The user frees an ironing board's height lock by squeezing something under the right-hand edge, and this part carries that squeeze to the lock plate. It turns about a crosswise axis, the datum, in two bearings of 6.8 mm bore, 22 and 80 mm right of the centre line. The plate is 24 mm wide, stands on the heel side and wants pushing heelward about 16 mm below the axis. A 7.9 mm rod passes through its middle, 12.7 mm below the axis, and must not be touched. At rest the plate needs a few millimetres of freedom. The hand works outside a rail at 72 mm and inside the board's edge at 165 mm. A brace above stops the motion 27.6 mm heelward of the axis. Expect squeezes of 100 N against that stop. It threads through a 24 mm window in the rail, which backs the bearings. A guide 6.8 mm wide inside hangs from the brace, 118 mm right of the centre line and 13 mm heelward of the axis; it straddles the handle, keeps the lever from sliding endways and catches the handle at rest, 32 degrees below level. Quantity: 200,000 yearly.

Finger, shaft and handle can be one piece of wire, so I bend all three from 6.35 mm S355 rod and zinc plate it. Two bends of 7 mm centre-line radius leave 3.8 mm inside, more than half the diameter.

The finger is 16 mm long and sits 8.5 mm off the centre line, so it presses the plate while passing the rod with 1.4 mm to spare. It leans 12 degrees away from the plate, which leaves a 4.5 mm gap at rest.

The handle lies 118 mm out, between rail and edge. It is 78 mm long and slopes down 32 degrees, so it turns 33 degrees before it meets the brace. Squeezed with 100 N at 59 mm, the shaft is pried down with 100 × (59 / 27.6 − 1) = 114 N, 46 mm outside the rail: 5.2 N·m, or about 210 MPa. The short finger also lets the rod go through the window lying flat.

CAD program (CadQuery, mm):

```python
"""Lever."""

import math

import cadquery as cq

lever_d = 6.35
lever_bend_r = 7
finger_x = 8.5
finger_l = 16
finger_lean = -12
handle_x = 118
handle_l = 78
handle_slope = 32


def bent(corners, radius):
    """The centre line of a bent tube or rod."""
    points = [cq.Vector(*c) for c in corners]
    edges = []
    start = points[0]
    for before, corner, after in zip(points, points[1:], points[2:]):
        u = (before - corner).normalized()
        v = (after - corner).normalized()
        half = u.getAngle(v) / 2
        setback = radius / math.tan(half)
        arc_start = corner + u * setback
        arc_mid = corner + (u + v).normalized() * (radius / math.sin(half) - radius)
        arc_end = corner + v * setback
        edges.append(cq.Edge.makeLine(start, arc_start))
        edges.append(cq.Edge.makeThreePointArc(arc_start, arc_mid, arc_end))
        start = arc_end
    edges.append(cq.Edge.makeLine(start, points[-1]))
    return cq.Wire.assembleEdges(edges)


def lever_path():
    """Finger, shaft and handle; the shaft is the x axis."""
    lean = math.radians(finger_lean)
    slope = math.radians(handle_slope)
    finger = (finger_x, finger_l * math.sin(lean), -finger_l * math.cos(lean))
    handle = (handle_x, handle_l * math.cos(slope), -handle_l * math.sin(slope))
    return bent([finger, (finger_x, 0, 0), (handle_x, 0, 0), handle], lever_bend_r)


path = lever_path()
d = lever_d

result = (
    cq.Workplane(cq.Plane(origin=path.positionAt(0), normal=path.tangentAt(0)))
    .circle(d / 2)
    .sweep(cq.Workplane(obj=path))
)
```
